This is the body of a hand-tightened three-jaw scroll chuck, 100 mm across, that passes 19 mm bar; 1,000 a year. Distances run forward from its rear face. A spindle spigot, 71.98 mm across and 3 high, centres it, with three M8 screws on an 84 mm circle entering 13 mm. The front face is at 55 mm, where three jaws 14.95 wide slide radially, with 8.05 mm side grooves centred at 47 mm that leave a 7 mm neck. A scroll, 70 mm outside and 38 bore, turns behind them, its front at 39.95 mm. Midway between the jaws, at 21 mm, lie three radial pinions, whose 22.95 mm heads and slightly narrower teeth reach in to radius 24 and 6.95 mm pilots to radius 12, each held by a 4 mm pin with an M5 head, from behind, 42.5 mm out and 10.6 aside. A cover, 70 across and 4 thick, screws on with three M3 on a 31 mm circle. A 6 mm oiler feeds the scroll. Each jaw grips with 3.3 kN.

The body is turned from C45 and oiled, then slots, ribs and holes are milled. The scroll's hub and the 72 mm mounting recess are cut in one set-up, because any offset between them shows as run-out. The hub is 37.96 mm, a close fit in the scroll, and has a 22 mm bore.

The jaw slots are 15 mm wide. Ribs 3 mm deep and 8 high on both sides enter the jaws' grooves and keep them from lifting under load. The slots are open at the rim for the T-slot cutter and for changing jaws. They break through the 15 mm front wall, so the jaws' teeth reach the scroll.

Each pinion hole is 23 mm down to a radius of 24, then 7 mm into the hub, so the pinion is held at both ends. The pins are sunk 0.5 mm in the rear rim, where a spindle flange can sit flat.

The oiler's 3 mm passage opens at the edge of the hub and feeds both hub and spiral.

CAD program (CadQuery, mm):

```python
"""Chuck body. z = 0 is its front face and z = -55 its rear face, so the brief's distances are z + 55."""

import math

import cadquery as cq

TAPS = {3: (2.5, 7, 10), 5: (4.2, 8, 8), 6: (5, 15, 19), 8: (6.8, 15, 20)}  # core, thread depth, drilled depth
BORE = 22
CHUCK_D = 100
CHUCK_L = 55
CHUCK_EDGE = 0.8
RECESS_D, RECESS_H, BOLT_CIRCLE, BOLT_ANGLE = 72, 3.5, 84, 30  # plain-back chuck 100, three M8
SLOT_W, SLOT_DEPTH, RIB_GAP, RIB_TOP, RIB_H, RIB_EDGE = 15, 20, 9, -4, 8, 0.5
CAVITY_D, CAVITY_FLOOR, CHUCK_HUB_D, SCROLL_PLAY = 70.5, -15, 38, 0.04
DOT_D = 1.6
DOT_PITCH = 2.5
SLOT_DOTS = 38.5
COVER_T = 4
COVER_CIRCLE = 31
OILER_D = 6
OILER_AT = 20
OILER_SEAT = 7
OIL_WAY = (3, 17)
PINION_D = 23
PINION_Z = -34
PINION_ANGLE = 60
PILOT_D = 7
PIN_L = 26
PIN_AT = (42.5, 10.6)
PIN_SUNK = 0.5
HUB_END = -CHUCK_L + RECESS_H + COVER_T
SCROLL_TOE = 24


def section(*corners):
    """Half section of a turned piece, as (radius, z)."""
    return cq.Workplane("XZ").polyline(corners).close()


def tapped(size):
    core, thread, depth = TAPS[size]
    return core, size, thread, depth


def dots(number, first):
    return [(first + DOT_PITCH * k, 0) for k in range(number)]


def direction(angle):
    return cq.Vector(math.cos(math.radians(angle)), math.sin(math.radians(angle)), 0)


def underside(z, angle=0):
    """Workplane facing down at height z, with its x axis turned to the angle."""
    return cq.Workplane(cq.Plane(origin=(0, 0, z), xDir=direction(angle), normal=(0, 0, -1)))


r, e, hub = CHUCK_D / 2, CHUCK_EDGE, (CHUCK_HUB_D - SCROLL_PLAY) / 2
body = section(
    (BORE / 2 + e, 0), (r - e, 0), (r, -e), (r, -CHUCK_L), (RECESS_D / 2, -CHUCK_L), (RECESS_D / 2, RECESS_H - CHUCK_L),
    (CAVITY_D / 2, RECESS_H - CHUCK_L), (CAVITY_D / 2, CAVITY_FLOOR), (hub, CAVITY_FLOOR),
    (hub, HUB_END), (BORE / 2, HUB_END), (BORE / 2, -e),
).revolve(360, (0, 0, 0), (0, 1, 0))

# jaw slots with their guide ribs, marked with one, two and three dots
side, gap, rib_bottom = SLOT_W / 2, RIB_GAP / 2, RIB_TOP - RIB_H
half = [
    (side, 0), (side, RIB_TOP), (gap + RIB_EDGE, RIB_TOP), (gap, RIB_TOP - RIB_EDGE),
    (gap, rib_bottom + RIB_EDGE), (gap + RIB_EDGE, rib_bottom), (side, rib_bottom), (side, -SLOT_DEPTH),
]
slot = cq.Workplane("YZ").polyline(half + [(-y, z) for y, z in reversed(half)]).close().extrude(r)
for k in range(3):
    body = body.cut(slot.rotate((0, 0, 0), (0, 0, 1), 120 * k))

dot = cq.Solid.makeCone(DOT_D / 2, 0, DOT_D / 2, cq.Vector(0, 0, 0), cq.Vector(0, 0, -1))
for k in range(3):
    marks = (
        cq.Workplane("XY", origin=(0, 0, -SLOT_DEPTH))
        .pushPoints(dots(k + 1, SLOT_DOTS))
        .eachpoint(lambda loc: dot.moved(loc), True)
    )
    body = body.cut(marks.rotate((0, 0, 0), (0, 0, 1), 120 * k))

# pinion bores and the holes of their retaining pins
for k in range(3):
    angle = PINION_ANGLE + 120 * k
    out = direction(angle)
    pinion = cq.Plane(origin=out * r + cq.Vector(0, 0, PINION_Z), xDir=(0, 0, 1), normal=out)
    body = (
        body.copyWorkplane(cq.Workplane(pinion))
        .cboreHole(PILOT_D, PINION_D, r - SCROLL_TOE, r - BORE / 4)
        .copyWorkplane(underside(-CHUCK_L, angle))
        .pushPoints([(PIN_AT[0], -PIN_AT[1])])
        .cboreHole(TAPS[5][0], 5, TAPS[5][1], PIN_SUNK + PIN_L)
    )

# chuck bolts, cover screws and oiler
oiler = direction(PINION_ANGLE) * OILER_AT
body = (
    body.copyWorkplane(underside(-CHUCK_L, BOLT_ANGLE))
    .polarArray(BOLT_CIRCLE / 2, 0, 360, 3)
    .cboreHole(*tapped(8))
    .copyWorkplane(underside(HUB_END))
    .polarArray(COVER_CIRCLE / 2, 0, 360, 3)
    .cboreHole(*tapped(3))
    .copyWorkplane(cq.Workplane("XY"))
    .pushPoints([(oiler.x, oiler.y)])
    .cboreHole(OIL_WAY[0], OILER_D, OILER_SEAT, OIL_WAY[1])
)

result = body
```
